Bar stock passes through the middle of this air chuck, and a fixed sleeve must keep it and its dirt away from the moving parts. Heights count from the sleeve's rear face.
- Up to 22 mm bar passes; ahead, from height 91.5, three corners of the chuck's body reach in to 13.9 mm from the axis.
- The sleeve is fitted from the rear into a seat 52.2 mm across and 3 mm deep, with three M4 threads on a 41 mm circle, 120° apart. Nothing may stand behind height 0.
- A 29 mm bore with a 29 x 2 O-ring follows the seat.
- A wedge of 29.2 mm bore slides 9 mm along the sleeve, with a second 29 x 2 O-ring; its hub reaches height 91, and three lobes on it 93.5.
- Air outside at 0.9 MPa; coolant and chips inside.
- 1,000 a year.

A moving O-ring on the outside and bar knocking on the inside ask for a hard, smooth tube. C45 is turned and drilled, then induction hardened and ground along its running length.

The outside is 28.96 mm and the bore 25 mm, narrower than the opening ahead, so bar fed from the rear meets no step. That leaves a wall of 1.98 mm. Air pressure stresses it by only 0.9 × 14.5/1.98 = 6.6 MPa.

At 91 mm long, the sleeve reaches the front of the wedge's hub at its most forward position and stops 0.5 mm short of the body. Only the lobes' last 2.5 mm stand beyond it. Its front end tapers by 0.7 mm over 2 mm, to enter both O-rings without cutting them.

The flange, 52 x 3 mm, fills its seat, and countersunk screws stay inside its thickness. A 1 mm chamfer at the rear guides bar in.

CAD program (CadQuery, mm):

```python
"""Centre sleeve."""

from math import cos, radians, sin
import cadquery as cq

THROUGH_D = 25
EDGE_BREAK = 0.3
SLIDE = 0.04  # play of ground and reamed slides
JAW_ANGLES = (270, 150, 30)
WEDGE_Z = 95
SLEEVE_D, SLEEVE_FLANGE_D, SLEEVE_FLANGE_T, SLEEVE_SCREW_R = 29, 52, 3, 20.5
REGISTER_DEPTH = 4
CLEARANCE = {4: 4.5, 6: 6.6, 8: 9}
COUNTERSINK_D = 9
DOWN = cq.Plane(origin=(0, 0, 0), xDir=(1, 0, 0), normal=(0, 0, -1))


def polar(r, angle):
    return r * cos(radians(angle)), r * sin(radians(angle))


# seen from below, the angles run the other way
SLEEVE_SCREWS = [polar(SLEEVE_SCREW_R, -a) for a in JAW_ANGLES]
SLEEVE_L, SLEEVE_R, SLEEVE_MOUTH = WEDGE_Z - REGISTER_DEPTH, (SLEEVE_D - SLIDE) / 2, 1
SLEEVE_TUBE = [(SLEEVE_R - 0.7, SLEEVE_L), (SLEEVE_R, SLEEVE_L - 2), (SLEEVE_R, SLEEVE_FLANGE_T)]
SLEEVE_FLANGE = [
    (SLEEVE_FLANGE_D / 2 - EDGE_BREAK, SLEEVE_FLANGE_T),
    (SLEEVE_FLANGE_D / 2, SLEEVE_FLANGE_T - EDGE_BREAK),
    (SLEEVE_FLANGE_D / 2, 0),
]
SLEEVE_BORE = [
    (THROUGH_D / 2 + SLEEVE_MOUTH, 0),
    (THROUGH_D / 2, SLEEVE_MOUTH),
    (THROUGH_D / 2, SLEEVE_L),
]

sleeve = (
    cq.Workplane("XZ")
    .polyline([*SLEEVE_TUBE, *SLEEVE_FLANGE, *SLEEVE_BORE])
    .close()
    .revolve(360, (0, 0, 0), (0, 1, 0))
    .copyWorkplane(cq.Workplane(DOWN))
    .pushPoints(SLEEVE_SCREWS)
    .cskHole(CLEARANCE[4], COUNTERSINK_D, 90)
)

result = sleeve
```
